We need a plate that closes a belt housing and holds the outer bearings of two parallel shafts, 20 a year.

Take the wheel shaft's axis and the housing's end face as datum. The housing's outline wraps circles of 23.5 and 14 mm radius, 34.5 mm apart. Its belt room inside has radii of 18.6 and 10.6 mm. Three 2.2 mm screws enter it on a radius of 21.1 mm, at 78° to either side of the line to the second shaft and opposite that shaft.

The wheel shaft's bearing is 25 × 37 × 7 mm and the second shaft's is 6 × 13 × 5 mm. Both have their outer faces 9 mm outboard of the datum. A pulley's 12 mm hub on the second shaft turns 2.6 mm past the datum face, and its set screw, 1.3 mm inboard of that face, needs a key from the side away from the wheel shaft.

The belt pulls the shafts together with 145 N. The wheel carries 20 N, up to 148 mm beyond the plate.

The distance between the two shafts decides how the belt runs, so both bearings belong in one piece, machined in one go. I print the plate in PETG, outer face down, with support only in the seats. The other way up it would stand on its spigot, with the datum face in the air. The model shows the seats finished, so for the print I make them 0.5 mm smaller in diameter and 0.3 mm shallower. Then I bore both seats in a single set-up, to 37.02 and 13.02 mm, 7 and 5 mm deep. The bearings are bonded in.

The plate is 9 mm thick, so both bearings end flush with its outer face. Behind the large one stays a lip with a 33.4 mm hole, and behind the small one a 1 mm web with an 11 mm hole. Between the seats there is 9.5 mm of material to take the belt's 145 N.

A spigot, 1.4 mm high and 0.1 mm smaller all round than the belt room, centres the plate on the housing in every direction but one. Toward the second shaft its end is missing, and its slanting flanks alone would let the plate slip 0.4 mm. There the three screws stop it sooner, with 0.1 mm of play all round in their 2.4 mm holes. Round the second shaft a 15 mm recess, 3 mm deep, frees the pulley's hub. The spigot is cut away there, and a shallow groove lets the key reach the set screw.

The model, in OpenSCAD:

```openscad
// End plate. z outboard, x toward the second shaft.

$fn = 96;
eps = 0.01;

PUSH = 0.2;
LEAD_IN = 0.3;
BONDED = 0.02;  // play of a bearing in its bored seat
CLEAR = 2.4;  // clearance hole of a 2.2 screw
// 6805 and 686: bore, outside, width, over the inner ring
BEARING = [25, 37, 7, 28.8];
SMALL_BEARING = [6, 13, 5, 8.2];
HOUSING_X = 74;
HOUSING_L = 40;
HOUSING_R = 23.5;
LOBE_R = 14;
ROOM_R = 18.6;
ROOM_LOBE_R = 10.6;
SHOULDER_D = 34.4;
WINDOW_W = 5;
PLATE_T = 9;
PLATE_SPIGOT = 1.4;
PLATE_SCREW_R = 21.1;
PLATE_SCREW_TURNS = [-78, 78, 180];
PLATE_X = HOUSING_X + HOUSING_L;
TUBE_OFF = 34.5;
PULLEY_RIM = 1.3;
PULLEY_FACE = 10.2;
CROSS_HUB_D = 12;
CROSS_PULLEY_L = 20.6;
PULLEY_END = PULLEY_RIM + PULLEY_FACE / 2;  // from the belt's middle to the end without a hub
CROSS_BELT_X = 102.4;
CROSS_HUB_X = CROSS_BELT_X - PULLEY_END + CROSS_PULLEY_L;
HUB_ROOM_Z = CROSS_HUB_X - PLATE_X + 0.4;

// A hole with a chamfered mouth, down from z = 0.
module hole(d, depth, lead = LEAD_IN) {
    translate([0, 0, -depth])
        cylinder(d = d, h = depth + eps);
    if (lead > 0)
        rotate_extrude()
            polygon([
                [0, eps], [d / 2 + lead, eps], [d / 2 + lead, 0],
                [d / 2, -lead], [0, -lead]
            ]);
}

// The outline round two circles, the second at that distance along x.
module wrap(r_near, r_far, distance) {
    hull() {
        circle(r_near);
        translate([distance, 0])
            circle(r_far);
    }
}

// A wrapped slab up from z = 0, with its top edge chamfered.
module slab(r_near, r_far, height) {
    hull() {
        linear_extrude(height - LEAD_IN)
            wrap(r_near, r_far, TUBE_OFF);
        linear_extrude(height)
            wrap(r_near - LEAD_IN, r_far - LEAD_IN, TUBE_OFF);
    }
}

module spigot() {
    difference() {
        translate([0, 0, eps])
            mirror([0, 0, 1])
                slab(ROOM_R - PUSH / 2, ROOM_LOBE_R - PUSH / 2, PLATE_SPIGOT + eps);
        // room for the pulley's set screw and the key
        translate([TUBE_OFF, -LOBE_R, -PLATE_SPIGOT - 1])
            cube([TUBE_OFF, 2 * LOBE_R, PLATE_SPIGOT + 2]);
    }
}

module plate() {
    difference() {
        union() {
            slab(HOUSING_R, LOBE_R, PLATE_T);
            spigot();
        }

        translate([0, 0, PLATE_T]) {
            hole(BEARING[1] + BONDED, BEARING[2]);
            hole(SHOULDER_D - 1, 2 * PLATE_T, lead = 0);
        }
        translate([TUBE_OFF, 0, PLATE_T]) {
            hole(SMALL_BEARING[1] + BONDED, SMALL_BEARING[2]);
            hole(SMALL_BEARING[1] - 2, 2 * PLATE_T, lead = 0);
        }

        // room for the pulley's hub
        translate([TUBE_OFF, 0, HUB_ROOM_Z - PLATE_T])
            cylinder(d = CROSS_HUB_D + 3, h = PLATE_T);
        // and for its set screw and the key
        translate([TUBE_OFF, -WINDOW_W, -eps])
            cube([TUBE_OFF, 2 * WINDOW_W, 0.6 + eps]);

        for (turn = PLATE_SCREW_TURNS)
            rotate([0, 0, turn])
                translate([PLATE_SCREW_R, 0, PLATE_T])
                    hole(CLEAR, PLATE_T + eps, lead = 0);
    }
}

plate();
```
